One side of a vacuum oven's chamber, with half the roof and half the floor, is to be a single piece. The same piece, turned half round, forms the other side, and they meet in the middle of roof and floor: 4,000 a year. With x and z from the chamber's axis and y from the cabinet's front, the inside is 300 wide and 275 high, with 25 mm corners. A flange joins at y -2, the back at y 293.2. Outside, stiffening hoops 4.76 mm thick run round at y 94 and 206. The atmosphere presses with 0.101 MPa; stay below 105 MPa. Heater plates 210 mm long lie on outer flats, which reach 245 °C. A shelf rail at z -81 brings 50 N. Two legs stand under the floor at x 116, y 79 and 279. Inside are water and alcohol vapour. Keep it light, for lifting.

The wall has to hold off the atmosphere between the hoops with as little weight as possible. The widest free strip is 206 - 94 - 4.76 = 107 mm. In 2.66 mm sheet it sees 0.101 x 107² / (2 x 2.66²) = 82 MPa. The next thinner sheet, 1.9 mm, would see 160 MPa, over the limit of 105.

I take 304 stainless, which bears the vapours and the heat uncoated and welds tight. The piece is laser-cut, bent on a press brake and passivated after welding. Each 25 mm corner is formed in several strokes, so no large press tool is needed. The wall keeps a flat of 275 - 2 x 25 = 225 mm, enough for the 210 mm heater plates. Roof and floor halves are equal and there are no holes, so one shape serves both sides. The seams lie in mid-roof and mid-floor, where both edges are flat and easy to reach for welding.

CAD program (OpenSCAD, mm):

```openscad
// Chamber half. The right wall with half of the roof and floor; the seams are welded inside and ground flush.

$fn = 96;

GA12 = 2.66;
PLATE = 4.76;
ROOM_W = 300;
ROOM_H = 275;
ROOM_D = 300;
ROOM_R = 25;
WALL = GA12;
GASKET_LIP = 2;
MOUTH_Y = -GASKET_LIP - PLATE;
ROOM_END = MOUTH_Y + ROOM_D;
eps = 1;

// The chamber's opening grown by a margin.
module opening(margin) {
    offset(r = ROOM_R + margin)
        square([ROOM_W - 2 * ROOM_R, ROOM_H - 2 * ROOM_R], center = true);
}

// A ring around the chamber's opening, from y0 to y1.
module mouth(outer, inner, y0, y1) {
    translate([0, y1, 0])
        rotate([90, 0, 0])
            linear_extrude(height = y1 - y0)
                difference() {
                    opening(outer);
                    opening(inner);
                }
}

module half() {
    intersection() {
        mouth(WALL, 0, -GASKET_LIP, ROOM_END);
        translate([0, -GASKET_LIP - eps, -ROOM_H / 2 - WALL - eps])
            cube([
                ROOM_W / 2 + WALL + eps,
                ROOM_END + GASKET_LIP + 2 * eps,
                ROOM_H + 2 * (WALL + eps)
            ]);
    }
}

half();
```
